- Sloped front of a benchtop spin coater's housing. It frames the controls and closes the gap between the side walls.
- Datum: the upper front corner of the housing. From there the front runs down and forward, 20° from vertical, for 163.5 mm.
- Side walls: 280 mm over their outer faces; their front edges end against the panel's back.
- Below: a chin strip, square to the front, whose ends are rolled to 20 mm outside radius.
- Top: a 16 mm wide foam gasket lies level, starting 2.5 mm behind the datum. The side walls' top flanges are 18 mm wide and mitred at 45° to meet this part.
- Control plate: 224 x 119.5 mm, corners 4.5 mm, centred 73 mm down the slope. It must lie flush, on a frame fixed behind the panel.
- Gloved hands touch it; resist and solvents may splash it.
- 300 a year.

The panel has to join two walls, a chin and a gasket in one flat, sloped face. At 300 a year that is laser-cut and bent sheet, 1.52 mm steel DC01, powder-coated with the welded housing.

It runs the full 280 mm and covers the walls' front edges. The side corners can then be ground to a 1.2 mm radius, which stays within the sheet's thickness. The lower corners have a 20 mm radius to follow the chin's rolled ends.

One bend makes the top flange. It reaches 17 mm back and carries most of the gasket's width; its ends are cut at 45° to meet the side flanges.

The opening is 225 x 120.5 mm, so the control plate has 0.5 mm all round. That leaves 27.5 mm of sheet at each side and 12.7 mm above, enough to weld a frame behind. The opening's outer edge is broken by 0.3 mm, because gloves pass over it.

The model, in FreeCAD:

```python
"""Front panel. The origin lies in the housing's middle plane, 154.5 mm behind the brief's datum and 181 mm below it; z is up and the front faces -y."""

import math
import FreeCAD as App
import Part
from FreeCAD import Vector


def sin(angle):
    return math.sin(math.radians(angle))


def cos(angle):
    return math.cos(math.radians(angle))


def tan(angle):
    return math.tan(math.radians(angle))


RIGHT = Vector(1, 0, 0)
SHEET, BEND_R = 1.52, 1.52
BEND = SHEET + BEND_R
BRUSHED = 0.3  # the break on cut edges that a hand meets
DRESSED_R = 1.2  # the welded corners are ground round, as far as the sheet's thickness allows
WIDTH = 280
HALF = WIDTH / 2
TUB_TOP = 181
FLANGE = 18
SLOPE, FRONT_Y, FRONT_LENGTH = 20, -154.5, 163.5
FRONT = App.Placement(Vector(0, FRONT_Y, TUB_TOP), App.Rotation(RIGHT, 90 - SLOPE))
CHIN_R = 20
CHIN_Y, CHIN_Z = FRONT_Y - FRONT_LENGTH * sin(SLOPE), TUB_TOP - FRONT_LENGTH * cos(SLOPE)
PANEL_W, PANEL_H, PANEL_R, PANEL_DOWN, PANEL_GAP = 224, 119.5, 4.5, 73, 0.5
PANEL = FRONT * App.Placement(Vector(0, -PANEL_DOWN, 0), App.Rotation())

TUB_MITRE_Y = FRONT_Y + BEND * tan((90 - SLOPE) / 2)
MITRE = FLANGE - BEND


def on_bend(radius, angle):
    """A point of the top bend's section, at the panel's left end."""
    return Vector(-HALF, TUB_MITRE_Y + radius * cos(angle), TUB_TOP - BEND + radius * sin(angle))


def front_corners(piece):
    """The side edges of its sloped front; a fillet runs on from them round the bends."""
    edges = []
    for e in piece.Edges:
        centre = FRONT.inverse().multVec(e.CenterOfMass)
        if abs(centre.z) < 1e-4 and abs(abs(centre.x) - HALF) < 1e-4 and e.Length > FRONT_LENGTH / 2:
            edges.append(e)
    return edges


def window_edges(piece):
    """The edges of the window in its sloped front."""
    edges = []
    for e in piece.Edges:
        centre = PANEL.inverse().multVec(e.CenterOfMass)
        if abs(centre.z) < 1e-4 and abs(centre.x) < PANEL_W / 2 + 1 and abs(centre.y) < PANEL_H / 2 + 1:
            edges.append(e)
    return edges


# The sloped front and the top bend
start, middle, end = 90, 90 + (90 - SLOPE) / 2, 180 - SLOPE
chin = Vector(-HALF, CHIN_Y, CHIN_Z)
chin_inside = chin + Vector(0, cos(SLOPE), -sin(SLOPE)) * SHEET
section = Part.Wire([
    Part.Arc(on_bend(BEND, start), on_bend(BEND, middle), on_bend(BEND, end)).toShape(),
    Part.makeLine(on_bend(BEND, end), chin),
    Part.makeLine(chin, chin_inside),
    Part.makeLine(chin_inside, on_bend(BEND_R, end)),
    Part.Arc(on_bend(BEND_R, end), on_bend(BEND_R, middle), on_bend(BEND_R, start)).toShape(),
    Part.makeLine(on_bend(BEND_R, start), on_bend(BEND, start)),
])
panel = Part.Face(section).extrude(RIGHT * WIDTH)
chin_corners = [e for e in panel.Edges if abs(e.Length - SHEET) < 1e-4 and e.CenterOfMass.z < CHIN_Z]
panel = panel.makeFillet(CHIN_R, chin_corners)
panel = panel.makeFillet(DRESSED_R, front_corners(panel))

# The window
width, height, depth = PANEL_W + 2 * PANEL_GAP, PANEL_H + 2 * PANEL_GAP, 3 * SHEET
window = Part.makeBox(width, height, depth, Vector(-width / 2, -height / 2, -2 * SHEET))
window = window.makeFillet(PANEL_R + PANEL_GAP, [e for e in window.Edges if abs(e.Length - depth) < 1e-4])
panel = panel.cut(window.transformed(PANEL.toMatrix()))
panel = panel.makeChamfer(BRUSHED, window_edges(panel))

# The top flange, mitred at both ends
z = TUB_TOP - SHEET
flange = Part.Face(Part.makePolygon([
    Vector(-HALF + BEND, TUB_MITRE_Y, z),
    Vector(HALF - BEND, TUB_MITRE_Y, z),
    Vector(HALF - FLANGE, TUB_MITRE_Y + MITRE, z),
    Vector(-HALF + FLANGE, TUB_MITRE_Y + MITRE, z),
    Vector(-HALF + BEND, TUB_MITRE_Y, z),
])).extrude(Vector(0, 0, SHEET))

result = panel.fuse(flange).removeSplitter()
Part.show(result)
```
